This part is the thigh of a small walking robot: it holds the hip and knee servos tail to tail, with their axes parallel and 61 mm apart. Each case is 20 mm wide and reaches 30 mm from its axis to its tail. On both sides, 47 mm over the faces, it has a raised pad from 13.5 to 25.6 mm from the axis, with holes for 2 mm screws at 16.5 mm on the centre line and at 23 mm, 6.5 mm either side. The neighbouring links are forks 21 mm wide that turn round each axis in the plane of those pads; the knee folds 105° backward and the hip 90° forward. Leads leave both cases at the back. Either servo can stall at 0.73 N m, and 6,000 thighs are needed a year.

Both servos already have screw faces on two sides, so two flanges and one web make the link: a U of 1 mm 5052 aluminium, 47.2 mm inside. It is blanked and pierced in one stroke of a compound die and bent on the brake.

The web is at the front. That leaves the back open for the leads, and the servos slide in from there. It runs only from 16 to 45 mm along the thigh, clear of both joints.

The flanges begin 13.2 mm from each axis and are pointed. With the knee folded 105°, the edge of the next fork lies 10.5 mm from the axis, and a square corner here would overlap it by about 0.5 mm. The slanted corner clears it.

Strength is no issue in this plane: stall torque on two flanges 21 mm deep gives about 7 MPa across the screw holes. Six 2.3 mm holes in each flange match the pads.

The part in build123d (millimetres):

```python
"""Thigh bracket."""

import math
from functools import cache
from build123d import *

CUT = Mode.SUBTRACT
THIGH = 61
HORN_FACE = 23.5
PAD_NOSE_HOLE, PAD_PAIR_X, PAD_PAIR_Y = 16.5, 23, 6.5
PAD_PAIR = [(PAD_PAIR_X, -PAD_PAIR_Y), (PAD_PAIR_X, PAD_PAIR_Y)]
PAD_HOLES = [(PAD_NOSE_HOLE, 0), *PAD_PAIR]
CLEARANCE = 2.3
SHEET, BEND_R = 1, 1
FORK_PLAY = 0.2  # the flanges slip over the servos' pads; if bent tight, they ride up the pads' chamfered edges and spring open
FORK = 2 * HORN_FACE + FORK_PLAY
FORK_OUT = FORK / 2 + SHEET
END_R = 10.5
NOSE_X, NOSE_Y, NOSE_END = 13.2, 3, 20  # the pointed end that lets the next bracket swing past
WEB_FROM = 16


def outline(*corners):
    """A flat face through corners (x, y) or (x, y, radius)."""
    points, edges, ends = [Vector(*c[:2]) for c in corners], [], []
    for k, corner in enumerate(corners):
        p, radius = points[k], corner[2] if len(corner) > 2 else 0
        a, b = (points[k - 1] - p).normalized(), (points[(k + 1) % len(points)] - p).normalized()
        half = math.radians(a.get_angle(b)) / 2
        ends.append((p + a * radius / math.tan(half), p + b * radius / math.tan(half)))
        if radius:
            edges.append(Edge.make_three_point_arc(ends[k][0], p + (a + b).normalized() * radius * (1 / math.sin(half) - 1), ends[k][1]))
    edges += [Edge.make_line(a[1], b[0]) for a, b in zip(ends, ends[1:] + ends[:1]) if (a[1] - b[0]).length > 1e-6]
    return Face(Wire(edges))


def circles(d, centres=((0, 0),)):
    with BuildSketch() as sketch:
        with Locations(*centres):
            Circle(d / 2)
    return sketch.sketch


def prisms(sketch, z0, z1, draft=0, on=Plane.XY):
    """A sketch drawn out from height z0 to z1 over a plane; with draft it narrows on the way."""
    way, solids = Vector(0, 0, abs(z1 - z0)), []
    for face in sketch.faces():
        solid = Solid.extrude_taper(face if face.normal_at().Z > 0 else -face, way, draft) if draft else Solid.extrude(face, way)
        solids.append(on.location * Pos(0, 0, z0) * (solid if solid.center().Z * (z1 - z0) > 0 else solid.mirror(Plane.XY)))
    return solids


def rise(sketch, z0, z1, draft=0, mode=Mode.ADD, on=Plane.XY):
    add(prisms(sketch, z0, z1, draft, on), mode=mode)


def holes(d, centres, z0, z1, draft=0, on=Plane.XY):
    rise(circles(d, centres), z0, z1, draft, CUT, on)


def channel(flange, a, b, fork=FORK, t=SHEET):
    """Two flanges, fork apart, and the web that is bent from their edge a to b; the flange lies to the left of that edge."""
    a, b = Vector(*a), Vector(*b)
    along = (b - a).normalized()
    across = Plane(a, x_dir=(along.Y, -along.X, 0), z_dir=-along)
    inner, outer, r = fork / 2, fork / 2 + t, t * BEND_R / SHEET
    web = outline((0, -outer), (r + t, -outer, r + t), (r + t, outer, r + t), (0, outer), (0, inner), (r, inner, r), (r, -inner, r), (0, -inner))
    rise(web, 0, -(b - a).length, on=across)
    for side in (-1, 1):
        rise(flange, side * inner, side * outer)


def pad_pattern(far=None):
    """Holes for a servo at the origin, and for one that faces it from x = far."""
    holes(CLEARANCE, PAD_HOLES + ([(far - x, y) for x, y in PAD_HOLES] if far else []), -FORK_OUT, FORK_OUT)


NOSE_CORNERS = [(WEB_FROM, END_R), (NOSE_X, NOSE_Y, 2), (NOSE_X, -NOSE_Y, 2), (NOSE_END, -END_R, 3)]


@cache
def make_thigh_bracket():
    with BuildPart() as bracket:
        channel(outline(*NOSE_CORNERS, *((THIGH - c[0], *c[1:]) for c in reversed(NOSE_CORNERS))), (THIGH - WEB_FROM, END_R), (WEB_FROM, END_R))
        pad_pattern(THIGH)
    return bracket.part


result = make_thigh_bracket()
```
